The output of a small servo: gear and shaft, turning 90 degrees each way. Datum: the gear's underside, on its axis.

- Pinion: hardened, 10 teeth, module 0.4, 20 degrees, shift +0.4, at 10 mm; teeth from -0.1 to 5.0 mm. Ratio 4:1.
- Lower bearing 6 x 10 x 2.5 from 0 to 2.5 mm, round a fixed post; its outer ring turns with the gear.
- Upper bearing, same size, from 10.2 to 12.7 mm, slipped on by hand.
- Horn: 25-tooth spline, 5.9 mm, from 14.2 to 18.2 mm; M3 screw.
- A sensor's sprung blade, 3.0 x 1.68 mm, enters from below to 4.9 mm and must follow without play. At mid-travel its 3.0 mm width lies 13 degrees clockwise, seen from above, of the heading away from the pinion.
- Fixed stops 95 degrees either side of the heading away from the pinion, 5.4 mm from the axis outward, 5.0 to 9.9 mm high.
- On the pinion's side a wheel passes 3.68 mm from the axis, above 5.0 mm.
- 2.08 N m at stall; 20,000 a year.

Spline, blade slot and stop can't all be turned or hobbed, so the blank is metal injection moulded from 8620 powder, a steel close to 16MnCr5. It is then turned, hobbed, case-hardened on the teeth and ground at the bearing seats.

The teeth carry 2.08 / 0.008 = 260 N over a 4.5 mm face. They are thinned by only 0.03 mm, since play here reaches the horn in full. The lower bearing sits in a recess inside the gear and so adds no height.

The neck is 6.8 mm across, 0.28 mm clear of the passing wheel, and forms the upper bearing's shoulder. The journal is 5.992 mm, a slip fit. The thinnest section, 5.1 mm round the M3 thread, sees about 90 MPa in torsion.

The stop is a lug 3 mm wide reaching to 7.2 mm radius, one with neck and gear, as it takes 2.08 / 0.0061 = 340 N. The slot is 1.6 mm wide, so the 1.68 mm blade presses on both walls.

CAD program (CadQuery, mm):

```python
"""Output gear."""

import math
import cadquery as cq

DRAFT = 0.6
SLOPE = math.tan(math.radians(DRAFT))
LEAD_IN = 0.3
MESH_4 = (0.4, 10, 40, 0.4, 20)
BACKLASH = 0.03


def tip_d(gear):
    module, teeth, shift, _ = gear
    return module * (teeth + 2 + 2 * shift)


def wheel_of(mesh):
    return mesh[0], mesh[2], -mesh[3], mesh[4]


def polar(r, angle):
    return r * math.cos(math.radians(angle)), r * math.sin(math.radians(angle))


GEAR_3_BEARING = 193
Z_OUTPUT, OUTPUT_T, NECK_D, Z_UPPER_BEARING, Z_SPLINE, Z_TOP = 23.0, 4.5, 6.8, 33.2, 37.1, 41.2
SPLINE_D, SPLINE_ROOT_D, SPLINE_TEETH, SPLINE_NECK_D, SPLINE_CHAMFER = 5.9, 5.3, 25, 5.1, 0.35
HORN_THREAD_D, HORN_THREAD_L, HORN_DRILL_D, HORN_DRILL_L, HORN_SINK_D = 3.0, 6.0, 2.5, 10.5, 3.4
BEARING_BORE, BEARING_D, BEARING_W, BEARING_RELIEF_D, BEARING_RELIEF_H = 6.0, 10.0, 2.5, 8.8, 0.25  # MR106
JOURNAL_PLAY, RECESS_PRESS = 0.008, 0.01  # g6, so that the upper bearing slips on by hand; N6 round the lower one
KEY_W, KEY_L, KEY_H = 1.6, 4.6, 2.4
LUG_R, LUG_W, LUG_H, LUG_BEARING = 7.2, 3.0, 4.8, GEAR_3_BEARING - 180  # the stop lug takes 340 N at stall


def turned(points):
    """A solid of revolution about Z, from the (radius, height) points of its half section."""
    return cq.Workplane("XZ").polyline(points).close().revolve(360, (0, 0, 0), (0, 1, 0))


def teeth_outline(gear, thinned=0.0):
    """An involute spur gear with a tooth on +x."""
    module, teeth, shift, pressure_angle = gear
    pitch_r, alpha = module * teeth / 2, math.radians(pressure_angle)
    base_r, root_r = pitch_r * math.cos(alpha), pitch_r - module * (1.25 - shift)
    tip_r = tip_d(gear) / 2
    thickness = module * (math.pi / 2 + 2 * shift * math.tan(alpha)) - thinned

    def half_angle(r):
        roll = math.acos(min(base_r / r, 1))
        return math.degrees(thickness / (2 * pitch_r) + math.tan(alpha) - alpha - math.tan(roll) + roll)

    foot_r = max(base_r, root_r)
    middle_r = foot_r + 0.4 * (tip_r - foot_r)
    step = 360 / teeth
    outline = cq.Workplane("XY").moveTo(*polar(root_r, -half_angle(root_r)))
    for k in range(teeth):
        a = k * step
        if foot_r > root_r:
            outline = outline.lineTo(*polar(foot_r, a - half_angle(foot_r)))
        outline = (
            outline
            .threePointArc(polar(middle_r, a - half_angle(middle_r)), polar(tip_r, a - half_angle(tip_r)))
            .threePointArc(polar(tip_r, a), polar(tip_r, a + half_angle(tip_r)))
            .threePointArc(polar(middle_r, a + half_angle(middle_r)), polar(foot_r, a + half_angle(foot_r)))
        )
        if foot_r > root_r:
            outline = outline.lineTo(*polar(root_r, a + half_angle(root_r)))
        outline = outline.threePointArc(polar(root_r, a + step / 2), polar(root_r, a + step - half_angle(root_r)))
    return outline.close()


def spline_points():
    """Straight serrations, with a land on each tip and in each root."""
    step = 360 / SPLINE_TEETH
    tooth = ((SPLINE_ROOT_D, -0.42), (SPLINE_D, -0.11), (SPLINE_D, 0.11), (SPLINE_ROOT_D, 0.42))
    return [polar(d / 2, (k + part) * step) for k in range(SPLINE_TEETH) for d, part in tooth]


def shaft_profile():
    """The output shaft from the gear up to the spline, as (radius, height)."""
    r, seat, spline = (BEARING_BORE - JOURNAL_PLAY) / 2, Z_UPPER_BEARING - Z_OUTPUT, Z_SPLINE - Z_OUTPUT
    end = seat + BEARING_W
    return [(NECK_D / 2, OUTPUT_T), (NECK_D / 2 - (seat - OUTPUT_T) * SLOPE, seat), (r, seat), (r, end), (SPLINE_NECK_D / 2, end + 0.7), (SPLINE_D / 2 + 0.05, spline)]


def stop_lug():
    x, y = math.sqrt(LUG_R**2 - (LUG_W / 2) ** 2), LUG_W / 2
    return (
        cq.Workplane("XY", origin=(0, 0, OUTPUT_T))
        .moveTo(0, -y)
        .lineTo(x, -y)
        .threePointArc((LUG_R, 0), (x, y))
        .lineTo(0, y)
        .close()
        .extrude(LUG_H, taper=DRAFT)
        .rotate((0, 0, 0), (0, 0, 1), LUG_BEARING)
    )


def blade_slot():
    """The slot for the potentiometer's blade, with its lead-in, in the roof of the bearing's recess."""
    plane = cq.Workplane("XY", origin=(0, 0, BEARING_W + BEARING_RELIEF_H))
    lead_in = plane.slot2D(KEY_L + 2 * LEAD_IN, KEY_W + 2 * LEAD_IN).extrude(LEAD_IN, taper=45)
    return plane.slot2D(KEY_L, KEY_W).extrude(KEY_H).union(lead_in)


top, roof, r = Z_TOP - Z_OUTPUT, BEARING_W + BEARING_RELIEF_H, SPLINE_D / 2
z_neck = shaft_profile()[-2][1]
serrations = cq.Workplane("XY", origin=(0, 0, z_neck)).polyline(spline_points()).close().extrude(top - z_neck)
shaft = (
    cq.Workplane("XY")
    .circle(NECK_D)
    .extrude(z_neck)
    .union(serrations)
    .intersect(turned([(0, OUTPUT_T), *shaft_profile(), (r + 0.05, top - SPLINE_CHAMFER - 0.05), (r - SPLINE_CHAMFER, top), (0, top)]))
)
gear = teeth_outline(wheel_of(MESH_4), BACKLASH).extrude(OUTPUT_T).union(shaft).union(stop_lug())

# recess for the lower bearing, and the slot for the potentiometer's blade
r = (BEARING_D - RECESS_PRESS) / 2
gear = gear.cut(
    turned([(0, 0), (r + LEAD_IN, 0), (r, LEAD_IN), (r, BEARING_W), (BEARING_RELIEF_D / 2, BEARING_W), (BEARING_RELIEF_D / 2, roof), (0, roof)])
).cut(blade_slot())

# M3 for the horn screw
r, bore = HORN_THREAD_D / 2, HORN_DRILL_D / 2
gear = gear.cut(
    turned([(0, top), (HORN_SINK_D / 2, top), (r, top + r - HORN_SINK_D / 2), (r, top - HORN_THREAD_L), (bore, top - HORN_THREAD_L),
            (bore, top - HORN_DRILL_L), (0, top - HORN_DRILL_L - bore * math.tan(math.radians(20)))])
)

result = gear
```
